- Purpose: carry the lead-screw motor that raises and lowers a gripper arm, on the front wall of a plate stacker.
- Datum: the wall's face and the lead screw's axis, which stands upright 25 mm in front of it.
- Motor: above the mount, 42 mm square, pilot 22 mm, M3 threads on a 31 mm square.
- The wall is 6 mm aluminium and can be screwed through from behind.
- The arm's guide block, 27 mm wide and reaching 13 mm from the wall, rises against the mount's underside as its upper stop.
- At that stop the two screw heads on the arm's lead nut stand 0.5 mm higher than the mount's underside, within a 21.5 mm circle round the lead screw.
- An M5 x 0.5 home sensor stands upright 27 mm to one side of the screw.
- Room: a cover with a round inside, 49 mm from the wall in front of the screw and 42.5 mm at 33 mm to either side.
- Load at stall: 2π x 0.065 Nm x 0.3 / 2 mm = 61 N, up or down.
- Dry, under the cover. 400 a year.

The screw must stand parallel to the wall, so the mount's wall face and motor face have to be square to each other. I mill it from 6061 as a plate 8 mm thick.

- Two M3 threads, 8 mm deep and 34 mm apart, enter the edge at mid-thickness. At stall the motor pries with 61 x 25 = 1,525 Nmm. Over 4 mm that is 380 N, or 190 N a screw.
- The plate reaches 46 mm from the wall, 3 mm short of the cover in the middle. On the sensor's side it is 33 mm wide from the screw's axis, and a square corner there would cut into the round cover. That corner is taken off at a slant.
- The motor's screws come from below, and their heads sink into 4 mm counterbores. The guide block therefore meets a flat face at the top of its travel.
- The pilot hole is 22.5 mm and goes right through at that width, so the nut's screw heads enter it with 0.5 mm to spare at the side.
- The sensor screws into its own M5 thread.

The part in FreeCAD (millimetres):

```python
"""Motor mount."""

import FreeCAD as App
import Part
from FreeCAD import Vector

CORE = {2.5: 2.05, 3: 2.5, 4: 3.3}  # tap drills
NEMA = {17: (42, 31, 3), 11: (28, 23, 2.5)}  # body, hole spacing, thread
PILOT_D = 22
BAY = 116
WALL_T = 6
SCREW_X = -147
MOUNT_T = 8
MOUNT_SCREWS = (-8, 26)
ARM_SENSOR_Y = 27
X = Vector(1, 0, 0)
Z = Vector(0, 0, 1)
SIDES = (-1, 1)


def outline(corners, height):
    """A polygon's prism; corners with a third number are rounded, all at the largest of these radii."""
    points = [Vector(c[0], c[1], 0) for c in corners]
    solid = Part.Face(Part.makePolygon(points + points[:1])).extrude(Z * height)
    rounded = [Vector(c[0], c[1], height / 2) for c in corners if c[2:]]
    edges = [e for e in solid.Edges if any(e.CenterOfMass.distanceToPoint(p) < 0.01 for p in rounded)]
    radius = max(c[2] for c in corners if c[2:])
    return solid.makeFillet(radius, edges)


def grid(dx, dy, x=0, y=0):
    return [Vector(x + i * dx / 2, y + j * dy / 2, 0) for i in SIDES for j in SIDES]


def holes(points, way, d, depth, counterbore=None):
    """Cutters that start at the points and go in along the way of the drill or screw."""
    cutters = [Part.makeCylinder(d / 2, depth, p, way) for p in points]
    if counterbore:
        cutters += [Part.makeCylinder(counterbore[0] / 2, counterbore[1], p, way) for p in points]
    return cutters


def tapped(points, way, m, depth):
    """Blind threads, with the tap drill's run-out."""
    return holes(points, way, CORE[m], depth + m / 2, (m, depth))


def motor_holes(size, x=0, y=0):
    return grid(NEMA[size][1], NEMA[size][1], x, y)


wall = -BAY - WALL_T - SCREW_X
mount = outline([(-6, 33, 5), (-21, 21, 5), (-21, -21, 5), (wall, -21), (wall, 33)], MOUNT_T)

cutters = [Part.makeCylinder(PILOT_D / 2 + 0.25, MOUNT_T)]
cutters += holes(motor_holes(17), Z, 3.4, MOUNT_T, (6, 4))
cutters += holes([Vector(0, ARM_SENSOR_Y, 0)], Z, 5, MOUNT_T)
cutters += tapped([Vector(wall, y, MOUNT_T / 2) for y in MOUNT_SCREWS], X * -1, 3, 8)
for cutter in cutters:
    mount = mount.cut(cutter)

result = mount.removeSplitter()
Part.show(result)
```
